This part joins a screw, its motor and the machine. Datum: screw axis, front face z = 0, z rearward; the motor lies toward +x.

- Screw bearing: 22 mm outside, 11 mm wide (up to 0.12 under), entered from the front. Three 6-32 truss screws, heads 8.2 mm, clamp it from there at radius 14, at 60, 180 and 300°. A 14.7 mm lock nut turns behind it.
- Motor: 40 mm round, axis x = 43.55 ± 1.5 for belt tension, face at z = 5. Pilot 12.7 × 2 mm; 6-32 holes on a 25.4 mm circle, on the x and y lines. Its pulley hub, 8.4 mm, starts at z = 8; its set screws at z = 10.7 need a key from +x.
- Pulleys turn from z = 13.8.
- Machine pad at y = -19: 10-32 bolts at x = ±14, z = 6.35; 3 mm pins at x = 0 and 28, z = 9.

Thrust 540 N either way; belt 31 N. Clean room, light, 300 a year.

The bearing wants depth and the motor's face lies at z = 5, so the plate is stepped: 12.7 mm thick at the screw, 7.7 mm under the motor. It is milled from 6061 bar, which is light, and anodised for the clean room. At 300 a year a casting's pattern would save little, since every seat needs cutting anyway.

The bearing seat is 10.85 mm deep, held to ±0.02 mm from the front face. Even the narrowest ring, 10.88 mm, then stands proud, and the screws always clamp it. Behind it a 1.85 mm shoulder with a 19 mm bore clears the lock nut. In shear the thrust adds at most 540 / (π × 22 × 1.85) = 4 MPa.

The motor's pilot and screws get slots with 3 mm of travel. The screw heads lie in recesses 4 mm deep, below the pulleys. One recess runs out of the far end for the set screws' key. Three motor screws hold 31 N of belt pull easily, so the plate ends at x = 56, where the fourth would sit.

The part in CadQuery (millimetres):

```python
"""Plate."""

import math

import cadquery as cq

EDGE = 0.3  # edge break and lead-in
NO6_D = 3.5
NO10_D = 4.83
CLEAR_NO6 = 3.7
CENTRES = 43.55
DRIVE_BEARING = (8, 22, 11, 12)  # 30/8-2Z, two rows in angular contact on one inner ring, C0 about 2.6 kN
BEARING_FROM = -0.15
BEARING_TO = BEARING_FROM + DRIVE_BEARING[2]
RETAINER_CIRCLE, RETAINER_ANGLES = 28, (60, 180, 300)
PLATE_NEAR, PLATE_FAR, PLATE_W, PLATE_T = -19, 56, 38, 12.7
PLATE_CORNER = (3, 5)  # cut off the two far corners
STEP_X, STEP_DEPTH = 21.5, 5
SHOULDER_BORE = 19  # behind the drive bearing
HOST_TAPS, HOST_DOWELS = [(-14, PLATE_T / 2), (14, PLATE_T / 2)], [(0, 9), (28, 9)]
HOST_TAP_DEPTH, HOST_CORE_D, HOST_CORE_DEPTH = 10, 4.05, 12.5  # 10-32 UNF
DOWEL_D, DOWEL_DEPTH, DOWEL_CORE_D, DOWEL_CORE_DEPTH = 3, 5, 2.8, 5.6  # H7, for the host's ISO 2338 pins
CHANNEL_W, CHANNEL_DEPTH = 8.5, 4
MOUNT_ANGLES = (90, 180, 270)  # motor screws: two in the channel, one between the belt's runs
HEAD_SLOT_W = 8  # the middle screw's slot runs out of the far end, for the key of the small set screws
PILOT_SLOT_W, SLOT_TRAVEL = 13, 3  # belt adjustment
FACE_CIRCLE = 25.4


def polar(radius, angle):
    return radius * math.cos(math.radians(angle)), radius * math.sin(math.radians(angle))


def half_section(points):
    """The section (radius, z) of a round piece."""
    return cq.Workplane("XZ").polyline(points).close()


MOUNT_HOLES = [(CENTRES + x, y) for x, y in (polar(FACE_CIRCLE / 2, a) for a in MOUNT_ANGLES)]
RETAINER_HOLES = [polar(RETAINER_CIRCLE / 2, a) for a in RETAINER_ANGLES]


def plate_outline():
    half, (along, across) = PLATE_W / 2, PLATE_CORNER
    side = [(PLATE_NEAR, -half), (PLATE_FAR - along, -half), (PLATE_FAR, across - half)]
    return side + [(x, -y) for x, y in reversed(side)]


plate = cq.Workplane("XY").polyline(plate_outline()).close().extrude(PLATE_T)
step = cq.Workplane("XY", origin=(STEP_X, 0, 0)).box(PLATE_FAR, 2 * PLATE_W, STEP_DEPTH, centered=(False, True, False))
plate = plate.cut(step)

plate = (
    plate.copyWorkplane(cq.Workplane("XY", origin=(0, 0, PLATE_T)))
    .pushPoints([(CENTRES, 0)])
    .rect(CHANNEL_W, 2 * PLATE_W)
    .cutBlind(-CHANNEL_DEPTH)
    .pushPoints([(CENTRES, 0)])
    .slot2D(FACE_CIRCLE + SLOT_TRAVEL + HEAD_SLOT_W, HEAD_SLOT_W)
    .cutBlind(-CHANNEL_DEPTH)
    .pushPoints(MOUNT_HOLES[::2])
    .slot2D(SLOT_TRAVEL + HEAD_SLOT_W, HEAD_SLOT_W)
    .cutBlind(-CHANNEL_DEPTH)
    .pushPoints([(CENTRES, 0)])
    .slot2D(SLOT_TRAVEL + PILOT_SLOT_W, PILOT_SLOT_W)
    .cutThruAll()
    .pushPoints(MOUNT_HOLES)
    .slot2D(SLOT_TRAVEL + CLEAR_NO6, CLEAR_NO6)
    .cutThruAll()
    .pushPoints(RETAINER_HOLES)
    .hole(NO6_D)
)

seat, shoulder = DRIVE_BEARING[1] / 2, SHOULDER_BORE / 2
bore = half_section([(0, 0), (seat + EDGE, 0), (seat, EDGE), (seat, BEARING_TO), (shoulder, BEARING_TO), (shoulder, PLATE_T),
                     (0, PLATE_T)]).revolve(360, (0, 0, 0), (0, 1, 0))
plate = plate.cut(bore)

plate = (
    plate.copyWorkplane(cq.Workplane("XZ", origin=(0, -PLATE_W / 2, 0)))
    .pushPoints(HOST_TAPS)
    .hole(HOST_CORE_D, HOST_CORE_DEPTH)
    .pushPoints(HOST_TAPS)
    .cskHole(NO10_D, NO10_D + 2 * EDGE, 90, HOST_TAP_DEPTH)
    .pushPoints(HOST_DOWELS)
    .hole(DOWEL_CORE_D, DOWEL_CORE_DEPTH)
    .pushPoints(HOST_DOWELS)
    .cskHole(DOWEL_D, DOWEL_D + 2 * EDGE, 90, DOWEL_DEPTH)
)

result = plate
```
